Four of these hold a small petrol engine off a plywood bulkhead, so we need 80 a year. The engine's mounting face is 50 mm ahead of the wood. An M5 bolt runs through each one, from the engine's lug into a threaded sleeve in the bulkhead; the sleeve's hole in the wood is 6.5 mm. The bolts stand on a rectangle of 66 x 72 mm. Count on 1.5 kN of clamping force per bolt. The engine and propeller weigh 1.85 kg and shake at 75 to 125 Hz. The birch plywood should see less than 8 MPa on its face, or the clamp will creep loose. The engine's lugs are 14 mm wide. It gets warm there, and oily.

The two ends want different sizes. The engine's lug is 14 mm wide, so the post is 12 mm across there. On the wood, 12 mm would press with 1,500 N over 80 mm², or 19 MPa, far above the limit. The foot is therefore 18 mm across: 221 mm² and 6.8 MPa.

The foot is 4 mm high, then a cone brings it down to 12 mm at a height of 12 mm, so the rim is backed and does not bend up. The bore is 5.5 mm, clear of the M5 bolt. In the post the clamping stress is only 17 MPa.

The part is round throughout, so it is turned from 6061-T6 bar and drilled in the same chucking. After parting off, the second end is faced. All four must be equally long, or the engine's lugs are bent when the bolts are tightened.

The part in CadQuery (millimetres):

```python
"""Standoff."""

import cadquery as cq

CLEAR = {2.5: 2.7, 3: 3.4, 4: 4.5, 5: 5.5}  # clearance holes
FUSELAGE = [
    (230, 64, 124, 58, 108),
    (330, 65, 126, 58, 113),
    (450, 65, 127, 58, 115),
    (900, 65, 127, 58, 115),
    (1215, 64, 119, 58, 115),
    (1290, 62, 114, 58, 118),
    (1390, 57, 105, 58, 103),
    (1490, 53, 94, 58, 75),
    (1620, 50, 78, 58, 48),
    (1706, 48, 67, 58, 34),
    (1782, 32, 55, 50, 20),
]
NOSE_X = FUSELAGE[0][0]
MOUNT_X = 180
STANDOFF_L, STANDOFF_D, STANDOFF_FOOT = NOSE_X - MOUNT_X, 12, (18, 4, 12)  # the foot's diameter, height, and where its cone ends

foot, high, cone = STANDOFF_FOOT
post = (
    cq.Workplane("XZ")
    .polyline([
        (CLEAR[5] / 2, 0),
        (foot / 2, 0),
        (foot / 2, high),
        (STANDOFF_D / 2, cone),
        (STANDOFF_D / 2, STANDOFF_L),
        (CLEAR[5] / 2, STANDOFF_L),
    ])
    .close()
    .revolve(360, (0, 0, 0), (0, 1, 0))
)

result = post
```
